- Right side cover of a rental warehouse robot, round its drive wheel. It gets bumped. 0 to 40 °C, 1,000 a year.
- Datum: the wheel axle's vertical plane (y, rearward), the floor (z), the robot's midline (x).
- End covers meet it at y ±265, flush, 245 out. The body's top is at z 174.
- Wheel: 144 mm, centred at z 72, rising and sinking 13. Its cover tapers from 136 mm across at x 236 to 100 at x 249. The wheel must come off sideways.
- Frame: M3 threads at y ±255, z 52, at x 242. Brass spacers with M4 screws at x 144, y −150, 0 and 150, tops at z 171.
- An inset steel housing stands on the cover's top lip. Its outside is at x 155 up to y ±241, then cut at 45° toward the midline. The M4 screws also hold its feet, which reach in to x 138 up to y ±162.
- Bumper ends hide z 30 to 60 beyond y ±190. Their foot turns in under the cover, up to z 33.
- Emergency stop: 22.3 mm hole at y −213, z 95. Its head stands 21 high and may reach x 250.
- Key switch, 19 mm, at y −130, z 115.

A thousand covers a year with a recess, an arch and a bevelled top justify a mould. PC-ABS takes knocks, and the V0 grade suits a housing round electrics. The wall is 3 mm.

Every opening in the side faces outward, so a plain two-plate mould forms it. The top lip is up to 103 mm deep along x and has no draft, so the mould opens 1° off that axis, its outer half rising; the recess and the arch's lip taper by more than that. The arch is 160 wide and reaches z 149, which lets the wheel out. A lip stiffens its edge, with a gap of 56 mm at the crown where the wheel's cover rises.

The stop button sits in a recess 16 mm deep: its head then reaches x 250, and only 5 mm of it stands proud.

The two lower screws are 510 mm apart, and a moulding's length scatters by about a millimetre over that. They therefore pass through countersunk slots of 6 × 3.4, which give 1.3 mm either way. The slots lie behind the bumper. The inner lip has open slots for the top screws, which locate the shell to 0.6 mm either way; it is screwed down with its two seams equal.

The cover ends at y ±264.4, which gives seams of 0.8 mm. A cover 0.5 mm over length grows another 0.6 mm against the steel frame by 40 °C (530 mm × 20 K × 58 × 10⁻⁶ per K). Two seams of 0.4 mm would leave only 0.8 mm for that 1.1, and the cover could jam between the end covers. These leave 1.6, and the other 0.5 mm is for the end covers, which grow too.

The part in FreeCAD (millimetres):

```python
"""Right shell."""

import math

import FreeCAD as App
import Part
from FreeCAD import Vector

CLEAR = {3: 3.4, 4: 4.5, 5: 5.5, 6: 6.6, 8: 9, 10: 11}
SINK = 2.24  # head of an ISO 10642 screw, in diameters
HALF_W = 245
CLEARANCE, BEVEL_Z, TOP_Z = 30, 155, 174
BEVEL = (18, 19, 27)  # inset of the top at the sides, corners and ends
SHELL_T = 3
SEAM_Y = 265
SEAM_GAP = 0.6  # the end covers start 0.2 beyond SEAM_Y, so each seam is 0.8
EASE = 0.8
BUTTON_D = 19
ARCH_Y, ARCH_KNEE, ARCH_CROWN, ARCH_Z, ARCH_LIP = 80, 107, 44, 149, 6
LIP_GAP = 56  # in the arch's lip, where the wheel cover rises into it
STOP_Y, STOP_Z, STOP_WELL, STOP_DEPTH, STOP_HOLE = -213, 95, (61, 40), 16, 22.3  # IEC 60947-5-1, 22 mm
RELEASE_AT = (-130, 115)  # key switch in the right side that releases the brakes
BUMPER_Y = 190
SKIRT_Z = 52
SKIRT_SCREW = 3
SIDE_TAB = 255
SKIRT_SLOT = (6, CLEAR[SKIRT_SCREW])  # for the two lower screws
HOUSING_X = 155
HOUSING_DIAGONAL = 396
LEDGE_X = 144
LEDGE_YS = (-150, 0, 150)
FLOOR_Z = 33


def level(z):
    """A plane at z on which points are (x, y)."""
    return lambda x, y: Vector(x, y, z)


def side(x):
    """A plane at x on which points are (y, z)."""
    return lambda y, z: Vector(x, y, z)


def across(y):
    """A plane at y on which points are (x, z)."""
    return lambda x, z: Vector(x, y, z)


def both_sides(points):
    """A half outline and its mirror image in x."""
    return [*points, *[(-p[0], *p[1:]) for p in reversed(points)]]


def outline(points, plane):
    """A closed wire; a point's third number rounds that corner."""
    places = [plane(*p[:2]) for p in points]
    corners = []
    for i, p in enumerate(points):
        corner = places[i]
        if len(p) < 3:
            corners.append([corner])
            continue
        r = p[2]
        back = (places[i - 1] - corner).normalize()
        ahead = (places[(i + 1) % len(places)] - corner).normalize()
        half = back.getAngle(ahead) / 2
        reach = r / math.tan(half)
        middle = (back + ahead).normalize() * (r / math.sin(half) - r)
        corners.append([corner + back * reach, corner + middle, corner + ahead * reach])
    edges = []
    for i, corner in enumerate(corners):
        if len(corner) == 3:
            edges.append(Part.Arc(*corner).toShape())
        following = corners[(i + 1) % len(corners)]
        edges.append(Part.LineSegment(corner[-1], following[0]).toShape())
    return Part.Wire(edges)


def oblong(size, centre):
    """A slot with round ends, long in y, on the plane at the centre's x."""
    r = size[1] / 2
    c = size[0] / 2 - r

    def at(y, z):
        return centre + Vector(0, y, z)

    return Part.Wire([
        Part.LineSegment(at(-c, -r), at(c, -r)).toShape(),
        Part.Arc(at(c, -r), at(c + r, 0), at(c, r)).toShape(),
        Part.LineSegment(at(c, r), at(-c, r)).toShape(),
        Part.Arc(at(-c, r), at(-c - r, 0), at(-c, -r)).toShape(),
    ])


def prism(wire, direction):
    return Part.Face(wire).extrude(direction)


def drill(x, point, d, depth):
    """A hole's cylinder, from x toward the middle."""
    return Part.makeCylinder(d / 2, depth, Vector(x, *point), Vector(-1, 0, 0))


LIP_INSET = 5


def side_section(wall, y):
    """The side's skin less a wall of that thickness, open toward the middle and the floor."""
    low = CLEARANCE - wall
    return outline([(0, low), (HALF_W - wall, low), (HALF_W - wall, BEVEL_Z - 0.4 * wall, 4 - wall),
                    (HALF_W - BEVEL[0] - 0.4 * wall, TOP_Z - wall, 4 - wall), (0, TOP_Z - wall)], across(y))


def arch(grow, x):
    y, slope = ARCH_Y + grow, 0.4 * grow
    half = [(y, CLEARANCE), (y, ARCH_KNEE + slope, 6 + grow), (ARCH_CROWN + slope, ARCH_Z + grow, 6 + grow)]
    return outline(both_sides(half), side(x))


def wheel_arch():
    return Part.makeLoft([arch(EASE, HALF_W), arch(0, HALF_W - EASE), arch(-0.3, HALF_W - ARCH_LIP)], True, True)


def stop_well(wall):
    """The recess that guards the stop button, or the outside of its wall."""
    sections = [oblong([v + 2 * (wall + grow) for v in STOP_WELL], Vector(HALF_W - wall - depth, STOP_Y, STOP_Z))
                for grow, depth in ((EASE, 0), (0, EASE), (-1.5, STOP_DEPTH))]
    return Part.makeLoft(sections, True, True)


def skirt_sinks():
    """The countersinks of a side shell's two slots"""
    sink = SINK * SKIRT_SCREW - CLEAR[SKIRT_SCREW]
    return [Part.makeLoft([oblong([v + sink for v in SKIRT_SLOT], mouth),
                           oblong(SKIRT_SLOT, mouth - Vector(sink / 2, 0, 0))], True, True)
            for mouth in SKIRT_MOUTHS]


SKIRT_MOUTHS = [Vector(HALF_W, y, SKIRT_Z) for y in (-SIDE_TAB, SIDE_TAB)]


def side_shell():
    end = SEAM_Y - SEAM_GAP
    shell = prism(side_section(0, end), Vector(0, -2 * end, 0))
    shell = shell.cut(prism(side_section(SHELL_T, SEAM_Y), Vector(0, -2 * SEAM_Y, 0)))
    lip, diagonal = LEDGE_X - 7, HOUSING_DIAGONAL - LIP_INSET * math.sqrt(2)
    reach = LEDGE_YS[-1] + 20
    inner = [(-1, SEAM_Y), (diagonal - SEAM_Y, SEAM_Y), (HOUSING_X - LIP_INSET, diagonal - HOUSING_X + LIP_INSET), (HOUSING_X - LIP_INSET, reach + 12), (lip, reach)]
    down = Vector(0, 0, -SHELL_T - 2)
    shell = shell.cut(prism(outline(inner + [(x, -y) for x, y in reversed(inner)], level(TOP_Z + 1)), down))
    for y in LEDGE_YS:  # open slots for the screws under the inset housing
        slot = outline([(lip - 1, y - 3), (LEDGE_X + 3, y - 2.4, 2), (LEDGE_X + 3, y + 2.4, 2), (lip - 1, y + 3)], level(TOP_Z + 1))
        shell = shell.cut(prism(slot, down))
    shell = shell.fuse(Part.makeLoft([arch(2.5, HALF_W - SHELL_T), arch(2.4, HALF_W - ARCH_LIP)], True, True))
    shell = shell.removeSplitter()
    shell = shell.cut(wheel_arch())
    shell = shell.cut(Part.makeBox(ARCH_LIP, LIP_GAP, 6, Vector(HALF_W - SHELL_T - ARCH_LIP, -LIP_GAP / 2, ARCH_Z - 3)))
    for s in (-1, 1):
        corner = outline([(s * (ARCH_Y - 1), CLEARANCE + 7), (s * (ARCH_Y + 7), CLEARANCE - 1), (s * (ARCH_Y - 1), CLEARANCE - 1)], side(HALF_W))
        shell = shell.cut(prism(corner, Vector(-ARCH_LIP, 0, 0)))
        # the bumper's foot passes under the shell
        shell = shell.cut(Part.makeBox(20, 100, 10, Vector(HALF_W - 10, s * (BUMPER_Y + 49) - 50, FLOOR_Z - 10)))
    shell = shell.fuse(stop_well(SHELL_T)).removeSplitter()
    shell = shell.cut(stop_well(0))
    shell = shell.cut(drill(HALF_W - STOP_DEPTH, (STOP_Y, STOP_Z), STOP_HOLE, 5))
    for mouth in SKIRT_MOUTHS:  # the top screws locate the shell, and these slots take up its shrinkage
        shell = shell.cut(prism(oblong(SKIRT_SLOT, mouth), Vector(-SHELL_T, 0, 0)))
    for sink in skirt_sinks():
        shell = shell.cut(sink)
    return shell


def make_right_shell():
    """Drawn at positive x, then mirrored to the robot's right, which is at negative x"""
    shell = side_shell().cut(drill(HALF_W, RELEASE_AT, BUTTON_D + 0.2, SHELL_T))
    return shell.removeSplitter().mirror(Vector(0, 0, 0), Vector(1, 0, 0))


result = make_right_shell()
Part.show(result)
```
